Under a deck cover that floods, an underwater vehicle needs fixed lift high above its centre of gravity. Three equal blocks supply it, one in each free bay.

- Lift: at least 0.24 kg each in sea water, unchanged at 300 m (3.0 MPa).
- Hull below: 110 mm radius about the vehicle's axis. The block must not rest on it.
- Cover above: inside radius 144 mm about the same axis. The block is carried by the cover and comes off with it.
- Shortest bay: 98 mm along the hull.
- A cable passes on the port side, about 76 mm from the middle plane at its nearest.
- 180 a year.

Closed-cell PVC foam of 250 kg/m³ is the choice for 300 m, because a light packing foam would crush and lose its lift. It is routed from a slab, which needs no mould.

The section fills the gap between hull and cover. The outer face has the cover's own 144 mm radius, so the bond is even. The inner face is at 111 mm, 1 mm clear of the hull.

Flat sides at 64 mm from the middle leave about 12 mm to the cable. That section is 44.3 cm², and at 78 mm long the block holds 0.346 litres. Its lift is 0.346 × (1.025 − 0.25) = 0.27 kg. The length leaves 20 mm of the shortest bay free for water and air to pass.

The model, in OpenSCAD:

```openscad
// Buoyancy block, drawn on end: the vehicle's axis is the z axis, and +y is up.

$fn = 360;

HULL_R = 110;
FAIRING_R = 148;
FAIRING_WALL = 4;
FOAM_L = 78;
FOAM_W = 64;
FOAM_IN_R = HULL_R + 1;
FOAM_OUT_R = FAIRING_R - FAIRING_WALL;

module foam_outline() {
    intersection() {
        difference() {
            circle(FOAM_OUT_R);
            circle(FOAM_IN_R);
        }
        translate([-FOAM_W, 0])
            square([2 * FOAM_W, FAIRING_R]);
    }
}

module block() {
    linear_extrude(FOAM_L)
        foam_outline();
}

block();
```
